- Grips a sealant gun's plunger bar on each squeeze, pushes it forward, then lets go and slides back.
- Datum: the bar's axis. The bar is a hardened and tempered steel hexagon, 6 mm across flats, flats up and down.
- A 5 mm pin pushes the plate's back from 12 to 13.4 mm below the axis, through 11.6 mm of travel.
- The pin's two supports are 13.6 mm apart and rise to 6.3 mm below the axis.
- A spring, 11.5 mm outside, presses on the front. At rest a frame edge, 5.5 to 15 mm above the axis, backs the plate's top at a lean of about 2°, where the bar must slide freely.
- Window: 15 mm above the axis to 20.5 mm below.
- Must grip at a friction of 0.1.
- 550 N for 85,000 squeezes; 900 N now and then.
- Damp, some grease; 300,000 a year.

The pin's offset tilts the plate until opposite edges of its hole bite the bar. The hole is 6.15 mm between the biting flats, which leaves it free at 2° and gripping at about 4.2°.

Grip needs a short land. A 9.5 mm, 120° countersink coined into the back of the 2.5 mm plate leaves at most 1.8 mm. The biting edges then lie 2.25 mm apart along the bar, and the plate locks from a friction of 2.25 / (2 × 11.9) = 0.095. The countersink also leads the bar in at assembly.

Only the upper and lower flats work, so the hole is widened to 7.1 mm and its corners rounded to 1.8 mm, against cracks. The plate is 18 mm wide at the hole, then narrows to an 11.5 mm foot between the pin's supports.

It is stamped from C45, the hole shaved for crisp edges, then hardened above the bar and zinc plated. Life and overload remain to be tested.

CAD program (FreeCAD, mm):

```python
"""Drive plate."""

import math

import FreeCAD as App
import Part
from FreeCAD import Vector

EDGE_R = 0.4  # the rounded outer edge of the plate's front
LOCK_AF = 6.15  # the shaved hole; it locks on the rod from a friction of 0.1
LOCK_W, LOCK_R = 7.1, 1.8  # only the upper and lower flats bite, so the hole clears the rod's corners with round ones, from which no crack starts
DRIVE_T, DRIVE_W, DRIVE_FOOT_W, DRIVE_TOP, DRIVE_BOTTOM = 2.5, 18, 11.5, 10, -17.5
DRIVE_EDGE = [(DRIVE_W / 2, DRIVE_TOP, 8.8), (DRIVE_W / 2, -2.5, 7), (DRIVE_FOOT_W / 2, -6.5, 3), (DRIVE_FOOT_W / 2, DRIVE_BOTTOM, 4.5)]
DRIVE_SINK_D, DRIVE_SINK_ANGLE = 9.5, 120  # coined from behind: leads the rod in and leaves the biting edges a land of 1.8


def both_sides(edge):
    return [*edge, *[(-x, *rest) for x, *rest in edge[::-1]]]


def upright_edges(shape):
    """The edges through the plate's thickness, whose middles lie at z = 0."""
    return [e for e in shape.Edges if abs(e.CenterOfMass.z) < 0.01]


def make_plate(edge, thickness):
    """A locking plate, flat about z = 0, its hole at the origin."""
    bottom = -thickness / 2
    points = [Vector(x, y, bottom) for x, y, _ in both_sides(edge)]
    outline = Part.makePolygon(points + points[:1])
    plate = Part.Face(outline).extrude(Vector(0, 0, thickness))
    for _, y, radius in edge:
        corners = [e for e in upright_edges(plate) if abs(e.CenterOfMass.y - y) < 0.01]
        plate = plate.makeFillet(radius, corners)
    front_edges = [e for e in plate.Edges if abs(e.CenterOfMass.z - bottom) < 0.01]
    plate = plate.makeFillet(EDGE_R, front_edges)
    hole = Part.makeBox(LOCK_W, LOCK_AF, thickness, Vector(-LOCK_W / 2, -LOCK_AF / 2, bottom))
    hole = hole.makeFillet(LOCK_R, upright_edges(hole))
    return plate.cut(hole)


sink_depth = DRIVE_SINK_D / 2 / math.tan(math.radians(DRIVE_SINK_ANGLE / 2))
sink = Part.makeCone(0, DRIVE_SINK_D / 2, sink_depth, Vector(0, 0, DRIVE_T / 2 - sink_depth))

result = make_plate(DRIVE_EDGE, DRIVE_T).cut(sink)
Part.show(result)
```
